A drone's hollow arm is clamped between hub plates by two M3 bolts. Loose sleeves on the bolts keep the tube from being crushed, but nobody can hold them in line inside it. This piece does that, during assembly and whenever an arm is changed.

- Arm: square tube, 12 mm outside, 0.8 mm wall. Its open root is 40 mm from the hub's centre, the datum.
- Bolt holes: 3.4 mm, upright, at 49 and 72 mm.
- Sleeves: 6 mm outside, 3.4 mm bore, 10.2 mm long, bonded into this piece.
- It goes in from the root and must find its depth without measuring.
- Room: 5 mm free in front of the root; inside the tube, up to 90 mm from the datum.
- Load: none from the bolts, which the sleeves carry.
- 80 a year.

Since the sleeves take the clamping force, this is only a locator, and light PA12 is enough. Printing from nylon powder needs no tool for 80 pieces a year.

It is a flat strip 3 mm thick and 10 mm wide, in a tube that is 10.4 mm wide inside. That leaves 0.2 mm each side to slide, and keeps the sleeves near the middle. Two 6.2 mm holes at 49 and 72 mm take the 6 mm sleeves with room for adhesive, and leave 1.9 mm of nylon beside each.

A head 12 mm wide and 2 mm long stops on the tube's root at 40 mm. That sets the depth by itself, and gives a face to bond. The far end reaches 78 mm, and its last 2 mm taper by 1 mm each side, so it enters the tube easily.

CAD program (build123d, mm):

```python
"""Short carrier."""

from build123d import *

TUBE_WALL = 0.8
SPACER_D = 6
ARM = 12
ARM_ROOT = 40
ARM_BOLTS = (49, 72)
CARRIER_T, CARRIER_HEAD, CARRIER_NOSE, CARRIER_PLAY = 3, 2, 6, 0.2
BATTERY_X = 119
BATTERY_BOLTS = (-12, 12)


def drill(places, diameter):
    """Through holes in the sketch that is being drawn."""
    with Locations(*places):
        Circle(diameter / 2, mode=Mode.SUBTRACT)


def arm_bolts(battery):
    """Where bolts pass right through an arm; a sleeve on each keeps the tube from being crushed."""
    return [*ARM_BOLTS, *(BATTERY_X + x for x in BATTERY_BOLTS if battery)]


battery = False

half, tip = (ARM - CARRIER_PLAY) / 2 - TUBE_WALL - 0.1, arm_bolts(battery)[-1] + CARRIER_NOSE
side = [(ARM_ROOT - CARRIER_HEAD, ARM / 2), (ARM_ROOT, ARM / 2), (ARM_ROOT, half), (tip - 2, half), (tip, half - 1)]
with BuildPart() as carrier:
    with BuildSketch():
        Polygon(*[(x, -y) for x, y in side], *reversed(side), align=None)
        drill([(x, 0) for x in arm_bolts(battery)], SPACER_D + CARRIER_PLAY)
    extrude(amount=CARRIER_T / 2, both=True)

result = carrier.part
```
